This panel closes the top of an unmanned helicopter's nose, over a radiator whose 300 mm fan draws air down through it. Coordinates in mm: x sideways from the mast, y aft of it, z above ground.

- It continues the body's crown: z 932 at y -890, 1,068 at -600. On the centre line it rises from y -385 into a raised collar, flat at z 1,195 from y -305 to its rear edge at y -171, where the flat reaches x ±109.
- A nose cap, 2 mm thick, lies about 3 mm ahead of its front edge. That edge runs at y -944 on the centre line and about -935 at x ±200.
- Side cowls, 2 mm thick, finish flush with it. Their edges are at x ±224 (y -880), ±256 (-600), ±251 (-260).
- M4 screws into the frame at about (±188, -917, 891) and (±192, -195, 1,122).
- Each cowl is screwed to it at about (±268, -520), into a rubber nut with a 1.5 mm flange and an 8 mm hole.
- At least 40% open over the fan; nothing 12 mm thick may pass.
- Rain, sun. 15 a year.

A double-curved panel at 15 a year suits thermoforming: one simple tool, then a router for outline and slots. ASA stands up to sun, and the curve stiffens its 2 mm wall.

The slots are 10 mm wide, so a 12 mm finger stays out. They are 30 mm long with round ends, at a pitch of 17 by 37 mm. Each opens 279 of 629 mm², or 44%. Every second row is shifted by half a pitch, and 7 mm ribs remain. The slots stop short of the edges and of the collar's rise, where the panel has to stay stiff.

Slots and outline are cut in one direction, square to a plane tilted 18° with the nose, so the router needs no second setting. The six screw holes stand square to the skin, up to about 40° off that direction, so they are drilled by hand through a template.

Along the cowls the edge steps in by 3.5 mm: 2 mm for the cowl and 1.5 mm for the nut's flange. The step fades out toward the front, where the panels meet edge to edge.

CAD program (build123d, mm):

```python
"""Grille panel, in the axes of GRILLE: its origin is the brief's (0, -550, 900), x points to port, y aft and 18° up, z up and 18° forward."""

import math
from bisect import bisect
from collections import namedtuple
from functools import cache
from itertools import accumulate
from build123d import *
from build123d.topology import SkipClean

UP, DOWN, PORT, STBD, AFT, FORE = (Vector(v) for v in ((0, 0, 1), (0, 0, -1), (1, 0, 0), (-1, 0, 0), (0, 1, 0), (0, -1, 0)))
BOTH = (1, -1)
UNDER = (Align.CENTER, Align.CENTER, Align.MAX)
CLEAR = {3: 3.4, 4: 4.5, 5: 5.5, 6: 6.6, 8: 9, 10: 11, 14: 15}  # ISO 273


def sin(degrees):
    return math.sin(math.radians(degrees))


def cos(degrees):
    return math.cos(math.radians(degrees))


def at(point=(0, 0, 0), way=UP, x=None):
    """A place whose z axis points that way."""
    return Location(Plane(origin=point, x_dir=x, z_dir=way))


def steps(start, end, step):
    count = max(round(abs(end - start) / step), 1)
    return [start + (end - start) * k / count for k in range(count + 1)]


POD = [(-1012, 8, 735, 751, 743, 2, 2), (-1006, 85, 688, 800, 743, 2.3, 2.3), (-990, 165, 640, 842, 742, 2.8, 2.7),
       (-968, 226, 606, 872, 740, 3.1, 3.1), (-945, 254, 590, 892, 738, 3.1, 3.2), (-890, 274, 566, 932, 739, 3, 3.1),
       (-800, 299, 534, 986, 742, 2.9, 3.1), (-600, 343, 476, 1068, 746, 2.8, 3.1), (-350, 380, 440, 1126, 748, 2.7, 3.1),
       (-100, 399, 434, 1153, 749, 2.6, 3.2), (150, 403, 444, 1156, 748, 2.6, 3.2), (400, 381, 472, 1136, 745, 2.7, 3.1),
       (650, 319, 516, 1082, 740, 2.7, 3),
       (850, 226, 570, 996, 735, 2.6, 2.8), (960, 145, 620, 900, 730, 2.4, 2.4), (1015, 55, 674, 782, 726, 2, 2)]  # stern
WALL, SEAM = 2, 1
MID_SEAM, STERN_SEAM = -170, 748
NOSE = Plane(origin=(0, -852, 645), x_dir=PORT, z_dir=(0, -cos(21), -sin(21)))  # the nose cap lies ahead of its XY and above its XZ
TOP_EDGE = [(200, -955), (224, -880), (246, -757), (256, -600), (259, -450), (251, -260), (237, -40), (228, 250), (212, 500), (178, 760)]  # x, y
LOW_EDGE = [(-862, 654), (-803, 616), (-714, 594), (-581, 568), (-384, 538), (-172, 523), (66, 518), (290, 524), (508, 548), (760, 612)]  # y, z
COLLAR_Z = 1195
COLLAR_Y = 25
COLLAR_HALF = (135, 330)
COLLAR_FLARE = 80
GRILLE = Plane(origin=(0, -550, 900), x_dir=PORT, z_dir=(0, -sin(18), cos(18)))  # the grille panel is formed and routed square to it
GRILLE_SLOT, GRILLE_PITCH, GRILLE_FROM, GRILLE_TO = (10, 30), (17, 37), -330, 330  # staggered
LAP_AT, LAP_STEP, LAP_WIDE, LAP_FROM, LAP_SCREWS = 45, 3, 4, -640, {"front": (-520,), "rear": (135, 440)}  # joggles under the cowls: three angles round the pod, y
WELL_FLANGE = 1.5
WELL_HOLE = 8
FORMER_T = 2.5
TAB_REACH = 25
NOSE_FORMER = Plane(origin=NOSE.from_local_coords((0, 90, -4)), x_dir=PORT, z_dir=NOSE.z_dir)
MID_FORMER = Plane(origin=(0, MID_SEAM + 1, 748), x_dir=PORT, z_dir=FORE)
STERN_FORMER = Plane(origin=(0, STERN_SEAM + 1, 738), x_dir=PORT, z_dir=FORE)
NOSE_TABS = [("grille", 41, -1), ("front", 22, -1), ("nose", 10, 1), ("nose", -12, 1), ("front", -3, -1), ("belly", -49, -1)]
MID_TABS = [("grille", 62.8, 1), ("top", 59.4, -1), ("front", 47, 1), ("rear", 40, -1), ("rear", -18, -1), ("front", -26, 1), ("belly", -60, -1)]
STERN_TABS = [("top", 70, 1), ("stern", 55, -1), ("rear", 38, 1), ("rear", -12, 1), ("stern", -35, -1), ("belly", -58, 1)]


def holes(places, d, depth):
    with Locations(*places):
        Cylinder(d / 2, depth, align=UNDER, mode=Mode.SUBTRACT)


RUN = [0, *accumulate(math.hypot(b[0] - a[0], b[1] - a[1]) for a, b in zip(POD, POD[1:]))]


@cache
def pod_slopes():
    """Slopes of the fair curves through the rows."""
    gaps = [b - a for a, b in zip(RUN, RUN[1:])]
    rates = [[(v - u) / h for u, v in zip(a, b)] for a, b, h in zip(POD, POD[1:], gaps)]
    slopes = [rates[0], *rates]
    for _ in range(30):
        for k in range(1, len(gaps)):
            g, h = gaps[k - 1], gaps[k]
            slopes[k] = [(3 * (h * p + g * q) - h * a - g * b) / (2 * (g + h)) for p, q, a, b in zip(rates[k - 1], rates[k], slopes[k - 1], slopes[k + 1])]
    return slopes


@cache
def pod_row(run):
    """The row at that length along the pod's waterline."""
    k = min(max(bisect(RUN, run) - 1, 0), len(POD) - 2)
    h = RUN[k + 1] - RUN[k]
    t = (run - RUN[k]) / h
    return [(1 + 2 * t) * (1 - t) ** 2 * a + t * (1 - t) ** 2 * h * p + t * t * (3 - 2 * t) * b + t * t * (t - 1) * h * q
            for a, b, p, q in zip(POD[k], POD[k + 1], *pod_slopes()[k:k + 2])]


@cache
def stations():
    return [pod_row(run)[0] for run in range(round(RUN[-1]) + 1)]


def run_at(y):
    k = min(max(bisect(stations(), y) - 1, 0), len(stations()) - 2)
    return k + (y - stations()[k]) / (stations()[k + 1] - stations()[k])


def runs(start, end, step):
    return steps(run_at(start), run_at(end), step)


def on_pod(run, angle):
    """A point of the bare pod. Angle 0 is port, 90 the crown."""
    y, half, keel, crown, mid, above, below = pod_row(run)
    c, s = cos(angle), sin(angle)
    n, high = (above, crown - mid) if s > 0 else (below, mid - keel)
    r = (abs(c) ** n + abs(s) ** n) ** (-1 / n)
    return half * r * c, y, mid + high * r * s


def blend(t):
    t = min(max(t, 0), 1)
    return t * t * (3 - 2 * t)


def beyond_collar(x, y):
    a, b = COLLAR_HALF
    size = math.hypot(x / a, (y - COLLAR_Y) / b)
    return size * (size - 1) / math.hypot(x / a ** 2, (y - COLLAR_Y) / b ** 2) if size > 1 else 0


def raised(x, y, z):
    """The crown, drawn up into the flat collar round the mast."""
    return x, y, z + (COLLAR_Z - z) * (1 - blend((beyond_collar(x, y) / COLLAR_FLARE) ** 0.8))


def on_collar(run, angle):
    return raised(*on_pod(run, angle))


@cache
def cowl_edges():
    upper = [(y, on_skin((x, y, 750), UP).position.Z) for x, y in TOP_EDGE]
    return [Edge.make_spline([Vector(p) for p in points]) for points in (upper, LOW_EDGE)]


def round_from_middle(run, off, upper):
    return on_pod(run, 90 - off if upper else off - 90)


@cache
def edge_points(upper):
    return [(p.X, p.Y) for p in cowl_edges()[not upper].positions(steps(0, 1, 0.002))]


def edge_height(y, upper):
    k = bisect(edge_points(upper), (y,))
    (y0, z0), (y1, z1) = edge_points(upper)[k - 1:k + 1]
    return z0 + (z1 - z0) * (y - y0) / (y1 - y0)


@cache
def seam_off(run, upper):
    """The angle from the crown, or from the keel, to the cowl's edge."""
    run = min(max(run, run_at(LAP_FROM - 100)), run_at(LOW_EDGE[-1][0] - 1))
    z = edge_height(pod_row(run)[0], upper)
    low, high = 0, 90
    for _ in range(22):
        middle = (low + high) / 2
        low, high = (middle, high) if (round_from_middle(run, middle, upper)[2] > z) == upper else (low, middle)
    return low


def lap_depth(y, beyond):
    """How far a panel is stepped in, at so many degrees beyond the cowl's edge: by the cowl's wall and a well nut's flange."""
    return (WALL + WELL_FLANGE) * blend((beyond + 0.6) / LAP_STEP + 1) * blend((y - LAP_FROM) / 100 + 1)


def on_lap(run, angle):
    """The crown or the belly with its joggled edges. The angle is stretched, so that the cowl's edge lies at LAP_AT from the middle."""
    upper = angle > 0
    off = 90 - abs(angle)
    seam = seam_off(run, upper)
    real = abs(off) + (seam - LAP_AT) * sin(2 * off) ** 2
    angle = math.copysign(90 - math.copysign(real, off), angle)
    return tuple(pod_curve(run, [angle], lap_depth(pod_row(run)[0], real - seam), False, on_collar if upper else on_pod)[0])


def lap_point(y, beyond, upper, depth=0):
    """On the port side, so many degrees beyond the cowl's edge, with z along the pod's normal."""
    run = run_at(y)
    off = seam_off(run, upper) + beyond
    outer, inner = (pod_curve(run, [90 - off if upper else off - 90], d, False)[0] for d in (depth, depth + 1))
    return at(outer, outer - inner)


def lap_screws(cowls, uppers, sides=BOTH):
    places = [Plane(lap_point(y, LAP_WIDE / 2, upper)) for cowl in cowls for y in LAP_SCREWS[cowl] for upper in uppers]
    return [at(*(Vector(side * v.X, v.Y, v.Z) for v in (p.origin, p.z_dir))) for p in places for side in sides]


def lap_nuts(upper, cowls=LAP_SCREWS):
    return [place * Pos(0, 0, -WALL - WELL_FLANGE) for place in lap_screws(cowls, [upper])]


def lap_edge(upper):
    """The port edge of a joggle's flange, in plan."""
    points = [lap_point(y, LAP_WIDE * blend((y - LAP_FROM) / 90), upper, WALL + WELL_FLANGE + WALL / 2).position for y in steps(LAP_FROM, LOW_EDGE[-1][0], 45)]
    return [(p.X, p.Y) for p in points]


def pod_curve(run, angles, depth, level, shape=on_pod, recess=None):
    """Points round the pod, depth under its skin; level: kept in one plane, for the ends of a loft."""
    points = []
    for a in angles:
        p = shape(run, a)
        u = [m - n for m, n in zip(shape(run + 1, a), shape(run - 1, a))]
        v = [m - n for m, n in zip(shape(run, a + 0.1), shape(run, a - 0.1))]
        normal = (u[1] * v[2] - u[2] * v[1], u[2] * v[0] - u[0] * v[2], u[0] * v[1] - u[1] * v[0])
        sink = (depth + (recess(p[1], p[2]) if recess else 0)) / math.hypot(*normal)
        points.append([m - n * sink for m, n in zip(p, normal)])
    y = sum(p[1] for p in points) / len(points) if angles[-1] - angles[0] > 300 else pod_row(run)[0]
    return [Vector(p[0], y if level else p[1], p[2]) for p in points]


Patch = namedtuple("Patch", "runs angles depth shape recess", defaults=(0, on_pod, None))


def lofted(patch, filled=False):
    """A patch of the skin, one wall thick; filled: the room under it, down to the pod's middle."""
    wires = []
    for run in patch.runs:
        outer, inner = (pod_curve(run, patch.angles, patch.depth + d, run in (patch.runs[0], patch.runs[-1]), patch.shape, patch.recess) for d in (0, WALL))
        inside, middle = Edge.make_spline(inner, parameters=patch.angles), Vector(0, pod_row(run)[0], pod_row(run)[4])
        wires.append(Wire([inside, Edge.make_line(inner[-1], middle), Edge.make_line(middle, inner[0])] if filled else
                          [Edge.make_spline(outer, parameters=patch.angles), Edge.make_line(outer[-1], inner[-1]), inside, Edge.make_line(inner[0], outer[0])]))
    return Solid.make_loft(wires)


def fullness(x, y, z):
    """Under 1 inside the pod, over 1 outside."""
    _, half, keel, crown, mid, above, below = pod_row(run_at(y))
    n, high = (above, crown - mid) if z > mid else (below, mid - keel)
    return (abs(x / half) ** n + abs((z - mid) / high) ** n) ** (1 / n) if POD[0][0] < y < POD[-1][0] else 9


def on_skin(start, way, depth=0):
    """Where a line from inside comes to depth under the skin, with z along the skin's outward normal."""
    start, way, low, high = Vector(start), Vector(way), 0, 600
    for _ in range(22):
        low, high = (low, (low + high) / 2) if fullness(*(start + way * (low + high) / 2)) > 1 else ((low + high) / 2, high)
    p = start + way * low
    normal = Vector(*(fullness(*(p + e)) - fullness(*(p - e)) for e in (PORT, AFT, UP))).normalized()
    return at(p - way * depth / normal.dot(way), normal)


def across(plane, angle, depth=0):
    return on_skin(plane.origin, plane.x_dir * cos(angle) + plane.y_dir * sin(angle), depth)


@cache
def tabs():
    """For each former, its tabs: the panel, the side of the former, and the place of the screw on the skin."""
    return [[(panel, side, across(plane.offset(FORMER_T / 2 + side * TAB_REACH), a)) for panel, angle, side in rows for a in (angle, 180 - angle)]
            for plane, rows in ((NOSE_FORMER, NOSE_TABS), (MID_FORMER, MID_TABS), (STERN_FORMER, STERN_TABS))]


def skin_screws(name, side=0):
    on_laps = lap_screws([name], (True, False), [side]) if name in LAP_SCREWS else []
    return [place for former in tabs() for panel, _, place in former if panel == name and place.position.X * side >= 0] + on_laps


def skin_holes(places, d):
    holes([place * Pos(0, 0, 8) for place in places], d, 16)


def panel(outline, plane, patch):
    """What lies of the patch within the outline, seen square to the plane."""
    with BuildPart() as part:
        extrude(plane * outline, 520, dir=plane.z_dir)
        add(lofted(patch), mode=Mode.INTERSECT)
    return part.part


def lapped_angles(middle, inner, outer):
    """Round a panel from edge to edge, closely over its two joggles."""
    start = LAP_AT - LAP_STEP - 1
    half = [*steps(0, start - 4.5, inner), start - 2.2, start - 0.8, *steps(start, LAP_AT, 0.5), LAP_AT + 0.8, LAP_AT + 2.2, *steps(LAP_AT + 4.5, outer, 5)]
    return [middle - off for off in half[:0:-1]] + [middle + off for off in half]


CROWN_ANGLES = lapped_angles(90, 2.4, 84)


def grille_patch():
    return Patch(runs(-992, -900, 14) + runs(-900, -420, 40)[1:] + runs(-420, -240, 13)[1:] + runs(-240, -30, 35)[1:], CROWN_ANGLES, shape=on_lap)


def plan_outline(front, edge):
    """A panel on the centre line: its front edge from port to starboard, its port edge from there aft."""
    with BuildSketch() as outline:
        with BuildLine():
            Spline(*front)
            for side in BOTH:
                Spline(*((side * x, y) for x, y in [front[0], *edge]))
            Line(edge[-1], (-edge[-1][0], edge[-1][1]))
        make_face()
        with Locations((0, STERN_SEAM - SEAM / 2)):
            Rectangle(1000, 100, align=(Align.CENTER, Align.MIN), mode=Mode.SUBTRACT)
    return outline.sketch.face()


def top_edge():
    return [(x - 2.5 * WALL - SEAM / 2, y) for x, y in TOP_EDGE[1:] if y < LAP_FROM] + lap_edge(True)


@cache
def crown_outline():
    front = [on_skin(NOSE.from_local_coords((x, 100, -3 * SEAM)), NOSE.y_dir).position for x in steps(200, -200, 40)]
    return plan_outline([(p.X, p.Y) for p in front], top_edge())


def ahead_of(y):
    return Pos(0, y - 500) * Face.make_rect(1000, 1000)


def grille_outline():
    """The crown ahead of the middle seam, seen square to the grille."""
    def mid_wall(p):
        x, y, z = on_skin((p.X, p.Y, 750), UP).position
        _, half, _, crown, mid, *_ = pod_row(run_at(y))
        beyond = math.degrees(math.atan2(abs(x) / half, (z - mid) / (crown - mid))) - seam_off(run_at(y), True)
        return Vector(raised(*on_skin((x, y, 750), UP, WALL / 2 + lap_depth(y, beyond)).position))

    with BuildSketch() as outline:
        with BuildLine():
            for edge in crown_outline().intersect(ahead_of(MID_SEAM - SEAM)).edges():
                Spline(*(tuple(GRILLE.to_local_coords(mid_wall(p)))[:2] for p in edge.positions(steps(0, 1, 0.02))))
        make_face()
    return outline.sketch.face()


def grille():
    """Centres of the air slots over the radiator."""
    def has_room(centre):
        x, y, _ = on_skin(GRILLE.from_local_coords((*centre, -100)), GRILLE.z_dir).position
        (a, b), (c, d) = next(pair for pair in zip(TOP_EDGE, TOP_EDGE[1:]) if pair[1][1] >= y)
        return x < a + (c - a) * (y - b) / (d - b) - 38 and beyond_collar(x, y + GRILLE_SLOT[1] / 2) > COLLAR_FLARE

    centres = [(k * GRILLE_PITCH[0], y + k % 2 * GRILLE_PITCH[1] / 2) for k in range(14) for y in range(GRILLE_FROM, GRILLE_TO, GRILLE_PITCH[1])]
    return sorted({(side * x, y) for side in BOTH for x, y in filter(has_room, centres)})


def make_grille_panel():
    with BuildSketch() as slot:
        SlotOverall(GRILLE_SLOT[1], GRILLE_SLOT[0], rotation=90)
    with BuildPart() as half:
        add(GRILLE.to_local_coords(panel(grille_outline(), GRILLE.offset(-60), grille_patch())))
        skin_holes([GRILLE.location.inverse() * place for place in skin_screws("grille")], CLEAR[4])
        skin_holes([GRILLE.location.inverse() * place for place in lap_nuts(True, ["front"])], WELL_HOLE)
        split(bisect_by=Plane.YZ)
        add([Solid.extrude(Pos(x, y) * slot.face(), UP * 250) for x, y in grille() if x >= 0], mode=Mode.SUBTRACT, clean=False)
    with SkipClean():
        return half.solid().fuse(half.solid().mirror(Plane.YZ), glue=True)


result = make_grille_panel()
```
